The moving block of a pneumatic marker holds the striking cylinder and hangs on two rods. Datum: the pin's upright axis and the block's underside.

- Nose, screwed in from below: M16 x 1 thread up to 9 mm, pilot 16.97 mm across and 2 mm high, shoulder 22 mm.
- Cylinder sleeve: 11.97 mm outside, from 13 to 31 mm. Below it, a cushion ring 14.5 mm across; above it, an O-ring 11 mm across and 3 mm thick.
- Rods: 10 mm, level, to the rear, at heights 20 and 60 mm, their ends 7 mm behind the axis. Each has a 90 degree groove 4.7 mm from its end for an M4 cone-point screw, which should draw it in.
- The upper rod brings air at 5 bar to the sleeve's top, sealed by an O-ring 5 x 1.5 mm.
- With the block fully drawn in, a panel stands 25 mm behind the axis.
- Recoil 39 N, 80 times a second; low mass counts.
- 150 a year.

Mass decides for aluminium: 6061, milled, 30 x 25 x 72 mm. The nose's 22 mm shoulder sets the width. Bevels on the front corners and a slope above 32 mm take off metal that holds nothing.

Register, thread, cylinder seat and O-ring seat are cut from below in one set-up, so they share an axis. The 17 mm register centres the nose; the thread only pulls.

Air comes in through a 3 mm hole at the floor of the upper rod's seat and turns down another to the cylinder. Both are drilled through bores that are there anyway, so nothing needs a plug. The rod's O-ring sits 1.15 mm deep and is squeezed by 0.35 mm.

The rod seats are 9 mm deep. That leaves only 1 mm between the lower one and the cylinder seat, where the sleeve backs it. The M4 screws enter 11.5 mm behind the axis, 0.2 mm short of the rods' grooves, and so draw the rods home.

The model, in CadQuery:

```python
"""Stylus block. Holds the air cylinder. Air comes in through the upper rod and down the middle."""

import cadquery as cq

ROD_D, ROD_LOW_Z, ROD_PITCH = 10, 209, 40
ROD_HIGH_Z = ROD_LOW_Z + ROD_PITCH
TIP_Z = 155
STROKE = 9  # the work stands 2 to 4 under the pin; a blow that misses it is turned back by the spring at about 6
BLOCK_W, BLOCK_FRONT, BLOCK_BACK, BLOCK_Z, BLOCK_H = 25, -14, 16, 189, 72
BLOCK_BEVEL, BLOCK_KNEE = (10, 8), 32
BLOCK_SET_X, BLOCK_SET_SINK = 11.5, 6
ROD_SEAT = 9
NOSE_THREAD = 16
NOSE_PITCH = 1
NOSE_SPIGOT = 9
NOSE_PILOT = (17, 2)
PIN_L = 56
PISTON_H = 9
CYLINDER_D = 12
PISTON_Z = TIP_Z + PIN_L
CYLINDER_Z, CYLINDER_L = PISTON_Z - STROKE, STROKE + PISTON_H
CYLINDER_TOP = CYLINDER_Z + CYLINDER_L
TOP_RING = (5, 3)
TOP_RING_SEAT = 10.8
AIR_D, SEAL_D, SEAL_DEEP = 3, 8, 1.15
SET_D = 4
LEAD_IN = 0.4

BLOCK_THREAD_L, BLOCK_CORE_L = NOSE_SPIGOT + 2, CYLINDER_Z - BLOCK_Z
BLOCK_RING_Z = CYLINDER_TOP - BLOCK_Z
AIR_Z = BLOCK_RING_Z + TOP_RING[1]
ROD_LOW, ROD_HIGH = ROD_LOW_Z - BLOCK_Z, ROD_HIGH_Z - BLOCK_Z


def block_plan():
    half = [
        (BLOCK_BACK, BLOCK_W / 2),
        (BLOCK_FRONT + BLOCK_BEVEL[0], BLOCK_W / 2),
        (BLOCK_FRONT, BLOCK_W / 2 - BLOCK_BEVEL[1]),
    ]
    return cq.Workplane("XY").polyline([*half, *((x, -y) for x, y in reversed(half))]).close()


def block_side():
    return (
        cq.Workplane("XZ")
        .polyline([
            (BLOCK_FRONT, 0),
            (BLOCK_BACK, 0),
            (BLOCK_BACK, BLOCK_H),
            (BLOCK_FRONT + BLOCK_BEVEL[0], BLOCK_H),
            (BLOCK_FRONT, BLOCK_KNEE),
        ])
        .close()
    )


def middle_bore():
    """Nose register and thread, cylinder seat, ring seat and air way, from the bottom up."""
    register_r, register_l = NOSE_PILOT[0] / 2, NOSE_PILOT[1] + 0.5
    thread_r, core_r = NOSE_THREAD / 2, (NOSE_THREAD - NOSE_PITCH) / 2
    air_top = ROD_HIGH + AIR_D / 2
    return (
        cq.Workplane("XZ")
        .polyline([
            (0, 0),
            (register_r + LEAD_IN, 0),
            (register_r, LEAD_IN),
            (register_r, register_l),
            (thread_r, register_l),
            (thread_r, BLOCK_THREAD_L),
            (core_r, BLOCK_THREAD_L),
            (core_r, BLOCK_CORE_L),
            (CYLINDER_D / 2 + LEAD_IN, BLOCK_CORE_L),
            (CYLINDER_D / 2, BLOCK_CORE_L + LEAD_IN),
            (CYLINDER_D / 2, BLOCK_RING_Z),
            (TOP_RING_SEAT / 2, BLOCK_RING_Z),
            (TOP_RING_SEAT / 2, AIR_Z),
            (AIR_D / 2, AIR_Z),
            (AIR_D / 2, air_top),
            (0, air_top),
        ])
        .close()
        .revolve(360, (0, 0, 0), (0, 1, 0))
    )


back = cq.Workplane("YZ", origin=(BLOCK_BACK, 0, 0))
side = cq.Workplane("XZ", origin=(0, -BLOCK_W / 2, 0))
rod_seat_d = ROD_D + 0.02

part = (
    block_plan()
    .extrude(BLOCK_H)
    .intersect(block_side().extrude(BLOCK_W, both=True))
    .cut(middle_bore())
)

# rod seats
part = (
    part.copyWorkplane(back)
    .pushPoints([(0, ROD_LOW), (0, ROD_HIGH)])
    .cskHole(rod_seat_d, rod_seat_d + 2 * LEAD_IN, 90, depth=ROD_SEAT)
)

# seal seat and air way behind the upper rod
part = (
    part.copyWorkplane(back)
    .pushPoints([(0, ROD_HIGH)])
    .cboreHole(AIR_D, SEAL_D, ROD_SEAT + SEAL_DEEP, depth=BLOCK_BACK)
)

# set screws
part = (
    part.copyWorkplane(side)
    .pushPoints([(BLOCK_SET_X, ROD_LOW), (BLOCK_SET_X, ROD_HIGH)])
    .cskHole(SET_D, BLOCK_SET_SINK, 90, depth=(BLOCK_W - ROD_D) / 2 + 1)
)

result = part
```
